Behind this small door a glass syringe and two 6 W motors work. Operators look through it for bubbles and open it to change the syringe. Datum: the bench under the cabinet's middle, y back, z up.
- It lies on the plane of the side panel's outer face, x = -288, over an opening y 35 to 142, z 40 to 272, with 8 mm corners.
- A bought hinge turns about y = 139; its leaf is glued to the door's outer face from y = 128 back.
- A captive screw closes it at y 46, z 261. The screw's ferrule presses in with a body 6.05 mm across and 2 mm long.
- At least 450 mm² of open vent, no vent hole over 5 mm.
- Wiped with 70% ethanol.
- 400 a year.

The syringe must be seen, and a dropped tool mustn't shatter the door, so it is clear polycarbonate. A flat piece, cut from 2 mm sheet, is enough, because hinge and screw are bought and need no moulded features. The 2 mm also suits the ferrule.

The outline is 99 x 228 mm with 6 mm corners. It leaves 2 mm to the opening at the front, top and bottom. The rear edge stops at y = 136, 3 mm short of the hinge line, so that it clears the knuckle.

Forty-four holes of 4 mm, in four rows at 6.3 mm pitch, give 44 x 12.6 = 553 mm² of vent. They sit low down, away from the part of the pane where the syringe is watched.

The ferrule's hole is drilled to 6 mm. The press fit strains its edge by about 0.05 / 6 = 0.8%, and ethanol can craze strained polycarbonate, so that spot has to be tested.

The model, in FreeCAD:

```python
"""Syringe door."""

import FreeCAD as App
import Part
from FreeCAD import Vector

SIDE = 290
PANEL_IN = 2
PANEL_X = SIDE - PANEL_IN
DOOR_Z = (40, 272)
HATCH_Y = (35, 142)
HATCH_PANE_T = 2
HATCH_SCREW = Vector(-PANEL_X - HATCH_PANE_T, HATCH_Y[0] + 11, DOOR_Z[1] - 11)
FERRULE_HOLE = 6

RIGHT = Vector(1, 0, 0)

(y0, y1), (z0, z1) = HATCH_Y, DOOR_Z
x0 = -PANEL_X - HATCH_PANE_T
door = Part.makeBox(HATCH_PANE_T, y1 - y0 - 8, z1 - z0 - 4, Vector(x0, y0 + 2, z0 + 2))
corners = [e for e in door.Edges if e.BoundBox.XLength > HATCH_PANE_T / 2 and e.BoundBox.YLength < 1 and e.BoundBox.ZLength < 1]
door = door.makeFillet(6, corners)

holes = []
for i in range(11):  # vents
    for j in range(4):
        place = Vector(x0, 91 + (i - 5) * 6.3, 74 + (j - 1.5) * 6.3)
        holes.append(Part.makeCylinder(2, HATCH_PANE_T, place, RIGHT))
holes.append(Part.makeCylinder(FERRULE_HOLE / 2, HATCH_PANE_T, HATCH_SCREW, RIGHT))

result = door.cut(holes)
Part.show(result)
```
